- Hull section of a small underwater vehicle, round the power electronics. 5 a year.
- It closes the gap between two facing shoulders 200 mm apart. The hull is 76 mm outside.
- From each shoulder a spigot enters it: 69.45 mm across for the first 9.2 mm, then 67.85, 25 long in all. Two O-rings of 2.62 cord sit 14 and 19.5 mm from the shoulder in grooves of 63.9 root, made for a 68 mm seat.
- Each spigot carries six M3 cap screws, heads 5.5 mm across, 6.5 mm from the shoulder, at 0, 60, 120, 160, 240 and 300° from the top toward starboard, alike at both ends. The heads seat on the spigot.
- The shoulder supports the tube's end only inside 72 mm diameter.
- Electronics inside need 65 mm clear between the spigots.
- 30 m of fresh or sea water. Users must see water inside, and a magnet outside must work switches within.

Seeing in and working a magnet through the wall point to clear plastic, and polycarbonate takes knocks better than acrylic. Stock tube of 76 x 66 mm already has the right skin and room, so only the ends are bored and drilled.

At 0.3 MPa the 4 mm wall under the seals sees about 3 MPa of hoop stress. A long tube with this 5 mm wall buckles near 1.9 MPa. The end load of at most 1.36 kN rests on a ring from 70.2 to 72 mm, which gives 6.8 MPa.

The seats are 68 mm. Fitted rings stand at 69.1 mm, so each mouth is relieved to 69.6 for 9.5 mm, past the screw holes, and a 20° ramp then squeezes them. The holes are 5.7 mm: the heads stand in them as pins and clamp nothing, which spares the plastic from cracking.

CAD program (FreeCAD, mm):

```python
"""Aft tube. x runs from the aft shoulder toward the bow, and z points up."""

import math
import FreeCAD as App
import Part
from FreeCAD import Vector

AFT_SEAM_X = 276
WING_X = 500
HULL_R, TUBE_BORE_R, SPIGOT_R = 38, 33, 34  # tube 76 x 66, seats 68 H8
SPIGOT_L = 25
RELIEF, RELIEF_L, RAMP_ANGLE, MOUTH_EDGE = 0.8, 9.5, 20, 0.3  # a socket is wider than the fitted rings until they have passed its screw holes
JOINT_ANGLES = (0, 60, 120, 160, 240, 300)  # one screw is out of step, so that a joint closes one way only
JOINT_SCREW_X = 6.5
JOINT_HOLE_D = 5.7
COLLAR_L = 48


def outline(points):
    """A closed outline through (x, y)."""
    corners = [Vector(x, y, 0) for x, y in points]
    return Part.Face(Part.makePolygon(corners + corners[:1]))


def hull_socket(radius):
    """From the mouth at x = 0: the relief with the screw holes, then the ramp that squeezes the rings."""
    wide = radius + RELIEF
    return [(0, wide + MOUTH_EDGE), (MOUTH_EDGE, wide), (RELIEF_L, wide), (RELIEF_L + RELIEF / math.tan(math.radians(RAMP_ANGLE)), radius)]


def round_hull(x, radius, angles):
    """Places round the hull axis, facing outward."""
    return [
        App.Placement(Vector(x, 0, 0), App.Rotation(Vector(1, 0, 0), a))
        * App.Placement(Vector(0, 0, radius), App.Rotation())
        for a in angles
    ]


def plain_holes(shape, places, d, depth):
    # each cutter stands 1 mm proud of the surface
    drill = Part.makeCylinder(d / 2, depth + 1, Vector(0, 0, -depth))
    return shape.cut([drill.transformed(place.toMatrix()) for place in places])


def joint_places(shoulder, way, radius):
    return round_hull(shoulder + way * JOINT_SCREW_X, radius, JOINT_ANGLES)


AFT_TUBE_L = WING_X - COLLAR_L / 2 - AFT_SEAM_X


def tube_section(length):
    seat = [*hull_socket(SPIGOT_R), (SPIGOT_L + 1, SPIGOT_R), (SPIGOT_L + 2, TUBE_BORE_R)]
    return outline([(length, HULL_R), (0, HULL_R), *seat, *[(length - x, r) for x, r in seat[::-1]]])


def tube_screws(length):
    return joint_places(0, 1, HULL_R) + joint_places(length, -1, HULL_R)


length = AFT_TUBE_L

clear = tube_section(length).revolve(Vector(0, 0, 0), Vector(1, 0, 0), 360)
clear = plain_holes(clear, tube_screws(length), JOINT_HOLE_D, HULL_R - TUBE_BORE_R)

result = clear
Part.show(result)
```
